A lathe's drawtube cannot turn, so the chuck needs a nut that turns on it and then passes 34.3 kN either way. Distances are from the front face of the ring that retains the nut.

1. Ring: bore 70.2 mm with 0.5 mm edge chamfers, 12 mm thick, behind the datum.
2. Pocket in front: 76.5 mm diameter, 12.25 mm deep. Its roof has a 58.3 mm opening, through which the setter's tube wrench enters.
3. Drawtube: M60 x 2 external thread from behind, at least 16 mm engaged.
4. The chuck's through-hole for bar, 52 mm in diameter, stays open.
5. A sprung 4 mm ball in the ring presses radially inward, 6 mm behind the datum. It must hold the setting in steps finer than 0.2 mm.

One per chuck, 1,000 a year.

Pull and push both pass through a collar, 76 mm in diameter and 12 mm long, which leaves 0.25 mm of end play so that the nut turns freely. Against the ring it bears on about 555 mm², so 34.3 kN gives 62 MPa. Plain C45 is enough, turned and threaded from tube.

The barrel behind the collar is 70 mm in diameter, 0.1 mm clear all round in the ring. The M60 x 2 thread is 18 mm long and ends in a 3 mm run-out groove, so the threading tool leaves freely. In front of it the bore is 52 mm.

Crossed slots, 8 mm wide and 4 mm deep, start at that bore, so the wrench finds them through the 58.3 mm opening. Twelve drilled dimples round the barrel catch the ball. A twelfth of a turn on a 2 mm pitch moves the nut 0.17 mm.

The model, in CadQuery:

```python
"""Draw nut."""

import math
import cadquery as cq

BETWEEN = 45  # the ring's ball sits at this angle, and the first dimple faces it
THROUGH_D = 52
EDGE = 0.5  # broken edges
RING_T = 12
NUT_D = 70
COLLAR_D = 76
COLLAR_L = 12
DRAW_M = 60
DRAW_L = 18
RUNOUT_D, RUNOUT_L = 60.5, 3
WRENCH_W, WRENCH_R, WRENCH_DEEP = 8, 34, 4
DIMPLES, DIMPLE_D, DIMPLE_DEEP = 12, 3, 1
DETENT_Z = -6
POINT = 118  # drill point
DIMPLE_ANGLES = [BETWEEN + k * 360 / DIMPLES for k in range(DIMPLES)]

thread_end = DRAW_L - RING_T
nut = (
    cq.Workplane("XZ")
    .polyline([
        (DRAW_M / 2, -RING_T), (NUT_D / 2 - EDGE, -RING_T), (NUT_D / 2, EDGE - RING_T), (NUT_D / 2, 0), (COLLAR_D / 2, 0),
        (COLLAR_D / 2, COLLAR_L - EDGE), (COLLAR_D / 2 - EDGE, COLLAR_L), (THROUGH_D / 2, COLLAR_L),
        (THROUGH_D / 2, thread_end + RUNOUT_L), (RUNOUT_D / 2, thread_end + RUNOUT_L), (RUNOUT_D / 2, thread_end),
        (DRAW_M / 2, thread_end),
    ])
    .close()
    .revolve(360, (0, 0), (0, 1))
)

# slots for the tube wrench
for angle in (0, 90):
    slot = cq.Workplane("XY", origin=(0, 0, COLLAR_L)).slot2D(2 * WRENCH_R, WRENCH_W, angle).extrude(-WRENCH_DEEP)
    nut = nut.cut(slot)

# dimples for the detent
dimple_floor = NUT_D / 2 - DIMPLE_DEEP
dimple_tip = dimple_floor - DIMPLE_D / 2 / math.tan(math.radians(POINT / 2))
dimple = (
    cq.Workplane("XZ")
    .polyline([
        (NUT_D / 2, DETENT_Z), (NUT_D / 2, DETENT_Z + DIMPLE_D / 2),
        (dimple_floor, DETENT_Z + DIMPLE_D / 2), (dimple_tip, DETENT_Z),
    ])
    .close()
    .revolve(360, (0, DETENT_Z), (1, DETENT_Z))
)
for angle in DIMPLE_ANGLES:
    nut = nut.cut(dimple.rotate((0, 0, 0), (0, 0, 1), angle))

result = nut
```
